- Carries two hose couplings on a chiller's inner deck, so that the cabinet can come off with the hoses behind them connected.
- Sizes run back from the cabinet's front, up from the bench, and inward from its right face.
- Deck: an upright flange, outer face 9.61 mm in, 342 to 362 mm up, with M4 threads 197 and 309 mm back, 354 mm up.
- Couplings: 16 mm threaded shanks, 229 and 277 mm back, 330 mm up.
- Port plate: lies in front, its rear face 7.71 mm in. It covers 208 to 298 mm back and 290 to 370 mm up.
- Cabinet wall: inner face 1.21 mm in; no contact.
- Load: an outward pull on one hose, at most 72 N, as the unit (26 kg, estimated) then tips: 26 × 9.81 × 92.5 / 330.
- Cold couplings sweat here.
- Annual need 1,500.

Deck flange and port plate lie 9.61 - 7.71 = 1.9 mm apart, so a flat plate of that thickness fits between them without a bend. It is galvanised DX51D steel, laser cut and tumbled; the zinc resists the couplings' condensation.

The plate is 128 × 52 mm. Its upper edge is level with the flange's, and it hangs below the deck to reach the couplings. The two 5 mm screw holes are 112 mm apart, so the screw heads clear the port plate by 7 mm.

The worst case is 72 N on one coupling, 32 mm from the nearer screw. Taken as a beam between the screws, the moment is 72 × 32 × 80 / 112 = 1,650 N·mm. At the coupling hole 52 - 16.5 = 35.5 mm of height remains, so the bending stress is 1,650 / (35.5 × 1.9² / 6) = 77 MPa. Some twist adds to it, as the screws sit 24 mm higher than the couplings. In 1.21 mm sheet it would be 190 MPa, which could bend soft steel for good.

The model, in OpenSCAD:

```openscad
// Port bracket. Carries port plate and couplings on the deck, so that the cabinet comes off with the hoses in place.

$fn = 96;

SHEET = 1.21;
PLATE = 1.9;
M4_HOLE = 5;
PORT_RECESS = 6.5;
DECK_X = [-248, -PORT_RECESS - SHEET - PLATE];
DECK = 344;
PORT_AT = [253, 330];
PORT_PITCH = 48;
BULKHEAD_HOLE = 16.5;
PORT_SCREW_Y = [-56, 56];

module rounded_rectangle(width, height, r) {
    offset(r = r)
        square([width - 2 * r, height - 2 * r], center = true);
}

translate([DECK_X[1], 0, 0])
    rotate([90, 0, 90])
        linear_extrude(PLATE)
            difference() {
                translate(PORT_AT + [0, 6])
                    rounded_rectangle(128, 52, 3);

                for (side = [-1, 1])
                    translate(PORT_AT + [side * PORT_PITCH / 2, 0])
                        circle(d = BULKHEAD_HOLE);

                for (y = PORT_SCREW_Y)
                    translate([PORT_AT[0] + y, DECK + 10])
                        circle(d = M4_HOLE);
            }
```
